One arm design must serve all four corners of a folding toy quadcopter: 400,000 a year. Datum: rotor axis, x outward, z from the floor; mm.

- Hinge at x −34: fixed pivot, 5.8 diameter, z 16.6 to 22.9. The body leaves 7.66 width and z 14.75 to 23.05.
- A plunger nose of radius 1.6 presses from inboard at z 20.95 with 15 N. It must hold the arm open, and folded 112° to either side.
- Motor 7 × 20 at x −11.1, lower face z 13.7, shaft down; needs air, and replacing.
- Rotor bushes 3.5 × 2.5, outer faces at z 15.1 and 32.7.
- Gear wheel, 18.7 diameter, rim below z 13.1.
- Cover from below at z 10.5, and under the beam at z 15 with the lamp's 1 mm lens clamped above it; 1.4 × 5 screws at x 11.5 and −18.8.
- Guard: two lugs, |y| 2.5 to 6.4, resting at z 23.8, hooks catching at z 17.3; a collar round the pod's outer side from z 21 up.
- Two leads from the motor and two from a lamp under the beam run to the hinge.
- Lift 0.4 N; falls from 1.5 m.

With motor, gears and leads all entering from below, I make the arm a shell open underneath, which a straight core can form. It is moulded in ABS. The pod's wall is 0.9 mm; the beam is 7.6 mm wide with 1.2 mm walls, and the leads lie between them. Left solid, the ABS between each guard socket and the pod's outside would be up to 3.2 mm thick, and the outer screw's boss, if carried up to the guard's collar, would be a solid 3 mm above its pilot hole. Both would sink and hold up the cooling. So the core rises between socket and pod to z 22.9, leaving 0.9 mm walls, and the boss outside the pod ends at z 17.4, which leaves 0.9 mm over the hole. A deeper hole would need a core pin too slender for the melt. Above the boss the pod's wall stays 1.6 mm thick, and may still sink slightly.

The eye is a cam of 5.4 mm radius with three 120° notches, one for the open arm and one for folding to each side. That is what lets one part serve every corner. Below the cam the beam's walls run on into the hub as a neck 7.4 mm wide, to take falls.

A 5.6 mm tower on gussets holds the bushes at its two ends. Six crush ribs grip each bush and four grip the motor, 0.1 mm tight, so the walls aren't stretched and air passes the motor. Above, a slotted cage ends in four clawed prongs. They stop the motor, yet let a worn one be pushed out upward.

The model, in build123d:

```python
"""Arm."""

import math
from build123d import *

WALL, SKIN = 1.0, 0.9  # the pod has the thinner wall
DRAFT = 0.8  # degrees
RIB_GRIP = 0.1
PLAY = 0.2  # running and slip fits in plastic, on the diameter
LEAD_IN = 0.3
SMALL_PILOT = 1.1
SMALL_SCREW_L = 5
ARM_LENGTH = 34  # hinge to rotor
FOLD = 112
STUB_R = 6.8
PIVOT_D, HINGE_SEAT_Z, HINGE_HUB_D, HINGE_FLOAT = 5.8, 16.6, 8, 0.15  # the arm turns on the body's fixed pivot
CAM_R, CAM_Z, NECK_W = 5.4, 19, 7.4  # under the cam the beam's walls run on into the hub; the arm's leads pass under them and round the pivot's boss
NOSE_D, DETENT_DEPTH, NOTCH_ANGLE, NOTCH_EDGE_R = 3.2, 0.8, 120, 0.8
BEAM_W, BEAM_BOTTOM, BEAM_TOP = 7.6, 15, 22.9
BEAM_EDGE_R, POD_EDGE_R = 0.8, 0.4
BEAM_WALL, BEAM_CEILING = 1.2, 21.6
POD_R, POD_END_X, POD_END_W, POD_CORNER_R = 11.5, -17.5, 11.6, 1.8
POD_BOTTOM, POD_DECK, POD_RIM = 10.5, 25, 26
TOWER_D, TOWER_BOTTOM, TOWER_TOP, TOWER_BORE = 5.6, 15.2, 32.6, 2.8
GUSSET_ANGLES, GUSSET_T, GUSSET_TOP = (0, 60, -60, 112, -112), 1.2, 30
POD_VENT = [(-10, 6.1), (-5.4, 3.6), (-4.9, 8.2)]
CAGE_D, CAGE_SLOT, CAGE_TOP = 9.7, 2.6, 34.6
SLEEVE_Z, CLAW = 17.5, 0.3  # the cage's four prongs end in claws; a worn motor is pushed up and out between them
LEAD_SLOT = 3.8  # for the motor's leads
MOTOR_RIB_W, MOTOR_GAP = 0.8, 0.15  # four crush ribs hold the can and leave cooling gaps
COVER_SCREWS_X, COVER_BOSS_D = (11.5, -18.8), 3.1
MODULE = 0.3
PINION_TEETH = 13
WHEEL_TEETH = 61
MOTOR_X = -MODULE * (PINION_TEETH + WHEEL_TEETH) / 2
MOTOR_D = 7
MOTOR_L = 20
MOTOR_FACE_Z = 13.7
BUSH_D = 3.5
BUSH_L = 2.5
BUSH_PROUD = 0.1
LUG_X, LUG_Y, LUG_W, LUG_Z = 5.4, 2.5, 3.9, 23.8  # two lugs lie in notches of the pod
PEG_T = 2.4
SOCKET_Z = 17.3
NOSE_OFF = CAM_R - DETENT_DEPTH + NOSE_D / 2  # hinge axis to the centre of the seated plunger's nose
HINGE_HUB_Z = HINGE_SEAT_Z + HINGE_FLOAT
MOTOR_TOP = MOTOR_FACE_Z + MOTOR_L
LOW = (Align.CENTER, Align.CENTER, Align.MIN)


def lean(height):
    """What a drafted face moves in over that height."""
    return abs(height) * math.tan(math.radians(DRAFT))


def polar(radius, angle):
    return radius * math.cos(math.radians(angle)), radius * math.sin(math.radians(angle))


def inset(points, by):
    """A counter-clockwise polygon with its edges moved in: one distance, or one for each edge, starting with the edge that closes it."""
    by = by if isinstance(by, list) else [by] * len(points)
    edges = []
    for (x0, y0), (x1, y1), step in zip(points[-1:] + points[:-1], points, by):
        run = math.hypot(x1 - x0, y1 - y0)
        a, b = (y0 - y1) / run, (x1 - x0) / run
        edges.append((a, b, a * x0 + b * y0 + step))
    return [((c * e - b * f) / (a * e - b * d), (a * f - c * d) / (a * e - b * d)) for (a, b, c), (d, e, f) in zip(edges, edges[1:] + edges[:1])]


def facets(*levels, mode=Mode.ADD):
    """Flat facets between polygons, each given as (points, height)."""
    add(Solid.make_loft([Wire.make_polygon([(x, y, z) for x, y in points]) for points, z in levels], ruled=True), mode=mode)


def block(x0, x1, y0, y1, root, tip, mode=Mode.ADD, draft=True):
    """A rectangular block that has these sizes at its root and narrows toward its tip."""
    (x0, x1), (y0, y1) = sorted((x0, x1)), sorted((y0, y1))
    corners = [(x1, y0), (x1, y1), (x0, y1), (x0, y0)]
    facets((corners, root), (inset(corners, lean(tip - root) * draft), tip), mode=mode)


def post(at, d, root, tip, mode=Mode.ADD):
    """A drafted round post, or the room of a core pin, of diameter d at its tip."""
    add(Solid.make_cone(d / 2 + lean(tip - root), d / 2, abs(tip - root), Plane((*at, root), z_dir=(0, 0, tip - root))), mode=mode)


def bore(at, d, mouth, end, lead_in=0.0):
    """A plain bore from its mouth to its end, with a lead-in chamfer."""
    plane = Plane((*at, mouth), z_dir=(0, 0, end - mouth))
    add(Solid.make_cylinder(d / 2, abs(end - mouth), plane), mode=Mode.SUBTRACT)
    if lead_in:
        add(Solid.make_cone(d / 2 + lead_in, d / 2, lead_in, plane), mode=Mode.SUBTRACT)


def pilot(at, d, mouth, end):
    """A drafted hole for a tapping screw, of diameter d halfway down."""
    post(at, d - lean(end - mouth), mouth, end, Mode.SUBTRACT)


def ribbed_bore(d, ribs, mouth, end, lead_in):
    """A bore about z for a part of diameter d. Round crush ribs grip it, so that the wall isn't stretched."""
    radius, rib = (d + RIB_GRIP) / 2, 0.4
    with BuildPart(mode=Mode.PRIVATE) as room:
        with BuildSketch(Plane.XY.offset(mouth)):
            Circle(radius)
            with PolarLocations((d - RIB_GRIP) / 2 + rib, ribs):
                Circle(rib, mode=Mode.SUBTRACT)
        extrude(amount=end - mouth)
        add(Solid.make_cone(radius + lead_in, radius - 1.5 * RIB_GRIP, lead_in + 1.5 * RIB_GRIP, Plane((0, 0, mouth), z_dir=(0, 0, end - mouth))))
    return room.part


def pod_outline(z, inward=0.0):
    """Round about the rotor, narrowing past the motor to the beam."""
    corner = Vector(POD_END_X, POD_END_W / 2)
    touch = polar(POD_R, math.degrees(math.atan2(corner.Y, corner.X) - math.acos(POD_R / corner.length)))
    with BuildSketch(Plane.XY.offset(z)) as outline:
        with BuildLine():
            ThreePointArc((touch[0], -touch[1]), (POD_R, 0), touch)
            Polyline(touch, corner, (corner.X, -corner.Y), (touch[0], -touch[1]))
        make_face()
        fillet(outline.vertices().group_by(Axis.X)[0], POD_CORNER_R)
        if inward:
            offset(amount=-inward)
    return outline.sketch


def guard_sockets(grow=0.0):
    """The notches for the guard's lugs, and the sockets under them; or with grow, the solid that leaves walls of that thickness round them."""
    x, near, far, gap = LUG_X - grow, LUG_Y - grow, LUG_Y + LUG_W + grow, PLAY + lean(POD_RIM - LUG_Z)
    with BuildPart() as rooms:
        for side in (1, -1):
            block(x - gap - 0.05, POD_R + 1, side * (near - gap - 0.05), side * (far + gap), POD_RIM, LUG_Z - grow)
            block(x - PLAY, LUG_X + PEG_T + PLAY + grow, side * (near - PLAY), side * (far + PLAY - 0.05), LUG_Z, SOCKET_Z)
    return rooms.part


def motor_bore():
    """The motor's room, and the throat between the claws, up to its narrowest."""
    with BuildPart() as room:
        post((MOTOR_X, 0), MOTOR_D + 2 * MOTOR_GAP, SLEEVE_Z, MOTOR_TOP - MOTOR_GAP)
        with Locations((MOTOR_X, 0, MOTOR_TOP - MOTOR_GAP)):
            Cone(MOTOR_D / 2 + MOTOR_GAP, MOTOR_D / 2 - CLAW, MOTOR_GAP + CLAW, align=LOW)
    return room.part


def beam_core():
    """The room under the beam, which runs on through the end of the pod."""
    with BuildPart() as room:
        block(-ARM_LENGTH, POD_END_X + 2, -BEAM_W / 2 - 0.1, BEAM_W / 2 + 0.1, POD_BOTTOM, BEAM_BOTTOM)
    return room.part


def crush_rib():
    """About the motor's axis. It narrows toward the mouth of the bore."""
    with BuildPart() as rib:
        block(MOTOR_D / 2 - 0.5, MOTOR_D / 2 + 0.9, -MOTOR_RIB_W / 2, MOTOR_RIB_W / 2, MOTOR_TOP + CLAW, SLEEVE_Z)
    return rib.part


def beam():
    with BuildPart() as bar:
        block(-ARM_LENGTH, POD_END_X + SKIN, -BEAM_W / 2, BEAM_W / 2, BEAM_BOTTOM, BEAM_TOP)
        fillet(bar.edges().filter_by(Axis.X).group_by(Axis.Z)[-1], BEAM_EDGE_R)
    return bar.part


def hinge_cam():
    """About the hinge. It has a notch for the open arm and one to each side for the folded, so that one arm serves all four corners."""
    x, y = polar(3, NOTCH_ANGLE / 2)
    with BuildPart() as cam:
        for z in (CAM_Z, BEAM_TOP):
            radius, apex = CAM_R - lean(z - CAM_Z), NOSE_OFF - (NOSE_D / 2 + lean(z - CAM_Z)) / math.sin(math.radians(NOTCH_ANGLE / 2))
            with BuildSketch(Plane.XY.offset(z)) as outline:
                Circle(radius)
                for turn in (0, FOLD, -FOLD):
                    with Locations(Rot(0, 0, 180 + turn)):
                        Polygon((apex, 0), (apex + x, -y), (apex + x, y), align=None, mode=Mode.SUBTRACT)
                fillet([v for v in outline.vertices() if v.X < radius - 1 and math.hypot(v.X, v.Y) > radius - 0.1], NOTCH_EDGE_R)
        loft(ruled=True)
    return cam.part


def gusset():
    with BuildPart() as rib:
        with BuildSketch(Plane.XZ):
            Polygon((TOWER_D / 2 - 0.5, POD_DECK), (POD_R - SKIN, POD_DECK), (POD_R - SKIN, POD_RIM - 0.3), (TOWER_D / 2 - 0.5, GUSSET_TOP), align=None)
        extrude(amount=GUSSET_T, both=True)
        block(0, POD_R, -GUSSET_T / 2, GUSSET_T / 2, POD_DECK, GUSSET_TOP, Mode.INTERSECT)
    return rib.part


pivot, motor, ceiling = (-ARM_LENGTH, 0), (MOTOR_X, 0), POD_DECK - SKIN
half, channel = BEAM_W / 2, BEAM_W / 2 - BEAM_WALL
with BuildPart() as ribs:
    with Locations(motor):
        with PolarLocations(0, 4, 45):
            add(crush_rib())
    bore(motor, MOTOR_D - RIB_GRIP, SLEEVE_Z, MOTOR_TOP + CLAW, LEAD_IN)
with BuildPart() as socket_walls:
    add(guard_sockets(SKIN))  # the core rises between each socket and the pod's wall, up to the notch's floor
    extrude(pod_outline(POD_BOTTOM, SKIN / 2), ceiling + SKIN / 2 - POD_BOTTOM, mode=Mode.INTERSECT)
with BuildPart() as arm:
    # pod and beam, both open from below
    extrude(pod_outline(POD_BOTTOM), POD_RIM - POD_BOTTOM, taper=DRAFT)
    fillet(arm.faces().sort_by(Axis.Z)[-1].edges(), POD_EDGE_R)
    add(beam())
    extrude(pod_outline(POD_BOTTOM, SKIN), ceiling - POD_BOTTOM, taper=DRAFT, mode=Mode.SUBTRACT)
    extrude(pod_outline(POD_DECK, SKIN + 0.3), POD_RIM - POD_DECK, mode=Mode.SUBTRACT)
    block(MOTOR_X - 2, POD_END_X + 0.6, -half, half, ceiling + 0.5, SLEEVE_Z)  # the beam runs on to the motor's sleeve
    post(pivot, 2 * CAM_R + 0.6, BEAM_BOTTOM - 0.1, CAM_Z, Mode.SUBTRACT)
    block(pivot[0], pivot[0] + STUB_R, -NECK_W / 2, NECK_W / 2, CAM_Z, HINGE_HUB_Z)  # the neck
    block(pivot[0], POD_END_X + 2, -channel, channel, BEAM_BOTTOM - 0.1, BEAM_CEILING, Mode.SUBTRACT)
    add(beam_core(), mode=Mode.SUBTRACT)
    # hinge eye: a cam disc over a hub. The beam's walls run into both, and the leads pass under them
    with Locations(pivot):
        add(hinge_cam())
    post(pivot, HINGE_HUB_D, CAM_Z, HINGE_HUB_Z)
    post(pivot, PIVOT_D + PLAY, HINGE_HUB_Z, BEAM_TOP, Mode.SUBTRACT)
    bore(pivot, PIVOT_D + PLAY + 2 * lean(BEAM_TOP - HINGE_SEAT_Z - 1), HINGE_HUB_Z, HINGE_SEAT_Z + 0.5, LEAD_IN)
    # shaft tower with its gussets and two bush seats
    post((0, 0), TOWER_D, POD_DECK, TOWER_TOP)
    post((0, 0), TOWER_D, ceiling, TOWER_BOTTOM)
    for angle in GUSSET_ANGLES:
        add(gusset().rotate(Axis.Z, angle))
    block(MOTOR_X + 4, -2, -GUSSET_T / 2, GUSSET_T / 2, POD_DECK, GUSSET_TOP - 2)
    post((0, 0), TOWER_BORE, TOWER_BOTTOM, POD_DECK - SKIN / 2, Mode.SUBTRACT)
    post((0, 0), TOWER_BORE, TOWER_TOP, POD_DECK - SKIN / 2, Mode.SUBTRACT)
    add(ribbed_bore(BUSH_D, 6, TOWER_BOTTOM, TOWER_BOTTOM + BUSH_L - BUSH_PROUD, 0.1), mode=Mode.SUBTRACT)
    add(ribbed_bore(BUSH_D, 6, TOWER_TOP, TOWER_TOP - BUSH_L + BUSH_PROUD, 0.1), mode=Mode.SUBTRACT)
    # motor sleeve and cage; the inboard slot runs right through, for the leads
    post(motor, CAGE_D, POD_DECK, CAGE_TOP)
    chamfer(arm.faces().sort_by(Axis.Z)[-1].edges(), 0.5)
    post(motor, CAGE_D, ceiling, SLEEVE_Z)
    add(motor_bore(), mode=Mode.SUBTRACT)
    bore(motor, MOTOR_D - 2 * CLAW, CAGE_TOP, MOTOR_TOP, LEAD_IN)
    add(ribs.part)
    block(MOTOR_X - CAGE_SLOT / 2, MOTOR_X + CAGE_SLOT / 2, -CAGE_D / 2 - 0.5, CAGE_D / 2 + 0.5, CAGE_TOP, POD_RIM + 0.3, Mode.SUBTRACT)
    block(MOTOR_X, MOTOR_X + CAGE_D / 2 + 0.5, -CAGE_SLOT / 2, CAGE_SLOT / 2, CAGE_TOP, GUSSET_TOP - 2, Mode.SUBTRACT)
    for mouth in (CAGE_TOP, SLEEVE_Z - 1.2):
        block(POD_END_X + 1.15, MOTOR_X, -LEAD_SLOT / 2, LEAD_SLOT / 2, mouth, POD_DECK - SKIN / 2, Mode.SUBTRACT)
    with BuildSketch(Plane.XY.offset(ceiling)):
        Polygon(*POD_VENT, align=None)
        mirror(about=Plane.XZ)
    extrude(amount=SKIN, mode=Mode.SUBTRACT)
    # sockets and notches for the guard
    add(socket_walls.part)
    add(guard_sockets(), mode=Mode.SUBTRACT)
    # bosses for the cover's screws
    post((COVER_SCREWS_X[0], 0), COVER_BOSS_D - 0.2, POD_BOTTOM, POD_BOTTOM + SMALL_SCREW_L + 1 + SKIN)  # ends a wall's thickness above its hole
    block(COVER_SCREWS_X[0] - COVER_BOSS_D / 2 - 0.25, POD_R - SKIN / 2, -COVER_BOSS_D / 2 - 0.1, COVER_BOSS_D / 2 + 0.1, ceiling, POD_BOTTOM)
    post((COVER_SCREWS_X[1], 0), COVER_BOSS_D, BEAM_CEILING, BEAM_BOTTOM + WALL)
    pilot((COVER_SCREWS_X[0], 0), SMALL_PILOT, POD_BOTTOM, POD_BOTTOM + SMALL_SCREW_L + 1)
    pilot((COVER_SCREWS_X[1], 0), SMALL_PILOT, BEAM_BOTTOM + WALL, BEAM_TOP - SKIN)

result = arm.part
```
